Design the wheel for a pool robot's tracks: two driven and two idle per robot, 80,000 a year.

Distances are outward from the chassis flank, on the axle, in mm.
- Fixed bushing: 25 diameter at the flank, tapering 0.55° per side; 31 flange up to 2; retaining disc of 30 diameter at 28.
- Drive: pinion, 18 teeth, module 1.5, 20°, from 4.2 to 12.2, its axis 50.25 from the axle. A second equal gear is driven at the same distance.
- Belt: 4.3 thick, covering 2 to 38, lug pitch 14.86 at mid-thickness. Lugs are 5 wide, 4 deep, from 2.5 to 12.5; they also guide the belt sideways.
- Outer side: a snap-on cover with a 141.6 skirt and a 142.8 bead at 29.3 to 30.6, seated at 34.
- Torque 4 N m, 8 at a jam; 23 rpm.
- Runs wet with sand; must hold no air under water.

The pinion's distance fixes the ring: 18 + 2 × 50.25 / 1.5 = 85 internal teeth. Moulding it into the wheel saves a separate gear, and acetal runs wet on both pinion and bushing. Idle wheels use the same mould.

Thirty-two lug pitches make 475.5 mm, a radius of 75.7 at the belt's middle, so the rim is 73.5. Its 32 slots are 5.8 mm wide at their narrowest, 0.4 clear of each lug flank. They end at the web, 13 mm out, and the lugs bear against it in a turn.

At a jam the teeth carry 8 N m / 63.75 mm = 125 N. The ring hangs on the web, which is 3.5 mm thick with ten ribs on its outer side.

The bore follows the bushing's taper with 0.25 mm of play on the diameter. Five holes and ten slots at the rim let water in and air out. The cover's groove has ramps, so it strips off the mould's core. The mould parts at the web.

CAD program (CadQuery, mm):

```python
"""Wheel."""

import math
import cadquery as cq

DRAFT = 1.0
RIB_DRAFT = 0.6  # of ribs and core pins
WALL = 2.5  # of the rim
WHEEL_R = 73.5
WHEEL_SPAN = (2.5, 34)
WHEEL_WEB = (13, 16.5)
WHEEL_SLOTS = 32
JOURNAL = 25
JOURNAL_PLAY = 0.25
STUB_L = 28
MODULE = 1.5
RING_TEETH = 85
BACKLASH = 0.3


def tan(degrees):
    return math.tan(math.radians(degrees))


def polar(radius, degrees):
    return radius * math.cos(math.radians(degrees)), radius * math.sin(math.radians(degrees))


def turned(*points):
    """An outline of radii and heights, revolved about z."""
    return cq.Workplane("XZ").polyline(points).close().revolve(360, (0, 0, 0), (0, 1, 0))


def bar(u, width, start, end, draft=DRAFT):
    """A radial rib or slot that spans u along x, and whose sides narrow by the draft from start to end."""
    half, k = width / 2, abs(end - start) * tan(draft)
    outline = [(-half, start), (half, start), (half - k, end), (-half + k, end)]
    return cq.Workplane("YZ", origin=(u[0], 0, 0)).polyline(outline).close().extrude(u[1] - u[0])


def around(tool, count, first=0):
    """Copies of a tool, turned about z."""
    shape = tool.val()
    return cq.Workplane("XY").polarArray(0, first, 360, count).eachpoint(lambda loc: shape.moved(loc))


def gear(teeth, root, tip, thinning, z, height):
    """Involute teeth of 20 degrees, the first on the x axis."""
    pitch = MODULE * teeth / 2
    base = pitch * math.cos(math.radians(20))

    def involute(r):
        a = math.acos(base / r)
        return math.degrees(math.tan(a) - a)

    def half(r):
        return math.degrees((math.pi * MODULE / 2 - thinning) / (2 * pitch)) + involute(pitch) - involute(r)

    mid = (root + tip) / 2
    outline = cq.Workplane("XY", origin=(0, 0, z)).moveTo(*polar(root, half(root) - 360 / teeth))
    for k in range(teeth):
        middle = 360 * k / teeth
        outline = (
            outline.lineTo(*polar(root, middle - half(root)))
            .threePointArc(polar(mid, middle - half(mid)), polar(tip, middle - half(tip)))
            .lineTo(*polar(tip, middle + half(tip)))
            .threePointArc(polar(mid, middle + half(mid)), polar(root, middle + half(root)))
        )
    return outline.close().extrude(height)


SNAP_R = WHEEL_R - WALL
SNAP_Z = WHEEL_SPAN[1] - 4

(inner, outer), (web0, web1) = WHEEL_SPAN, WHEEL_WEB
ring, hub, start, end, teeth = MODULE * RING_TEETH / 2, JOURNAL / 2 + 3, 2.2, STUB_L - 0.2, 8


def bore(z):
    return (JOURNAL + JOURNAL_PLAY) / 2 - z * tan(0.55)


wheel = turned(  # the cover's groove has ramps of 45 and 16 degrees, over which it strips
    (bore(start), start), (hub - 0.2, start), (hub, web0), (SNAP_R - 0.1, web0), (SNAP_R + 0.05, inner), (WHEEL_R - 0.2, inner), (WHEEL_R, web0),
    (WHEEL_R - 0.35, outer), (SNAP_R + 0.4, outer), (SNAP_R, outer - 1), (SNAP_R - 0.05, SNAP_Z + 1.1), (SNAP_R + 0.55, SNAP_Z + 0.5), (SNAP_R + 0.5, SNAP_Z - 1), (SNAP_R - 0.08, SNAP_Z - 3), (SNAP_R - 0.35, web1),
    (hub, web1), (hub - 0.2, end), (bore(end), end),
)

# ring gear
ring_r = ring + 4.1
ring_gear = turned((0, web0), (ring_r, web0), (ring_r - teeth * tan(DRAFT), web0 - teeth), (0, web0 - teeth)).cut(
    gear(RING_TEETH, ring - 0.87 * MODULE, ring + 1.25 * MODULE, -BACKLASH / 2, web0 - teeth, teeth)
)
wheel = wheel.union(ring_gear)

wheel = wheel.cut(around(bar((SNAP_R - 1, WHEEL_R + 1), 5.8, web0, inner - 1, -DRAFT), WHEEL_SLOTS))
wheel = wheel.union(around(bar((hub - 1, SNAP_R + 1), 2, web1 - 1, web1 + 8, RIB_DRAFT), 10))

# water passes the web
wheel = wheel.cut(
    cq.Workplane("XY", origin=(0, 0, web0 - 1)).polarArray(32, 18, 360, 5).circle(9 / 2).extrude(web1 - web0 + 2)
)

# slots at the rim leave no air in the pool, and no water out of it
slot0, slot1 = ring + 4.4, SNAP_R - 0.6
k = (web1 - web0) * tan(DRAFT)
top = cq.Sketch().rect(slot1 - slot0, 9).vertices().fillet(0.8).reset()
bottom = cq.Sketch().rect(slot1 - slot0 - 2 * k, 9 - 2 * k).vertices().fillet(0.8 - k).reset()
slot = (
    cq.Workplane("XY", origin=((slot0 + slot1) / 2, 0, web0))
    .placeSketch(bottom, top.moved(cq.Location(cq.Vector(0, 0, web1 - web0))))
    .loft(ruled=True)
)
wheel = wheel.cut(around(slot, 10, 18))

result = wheel
```
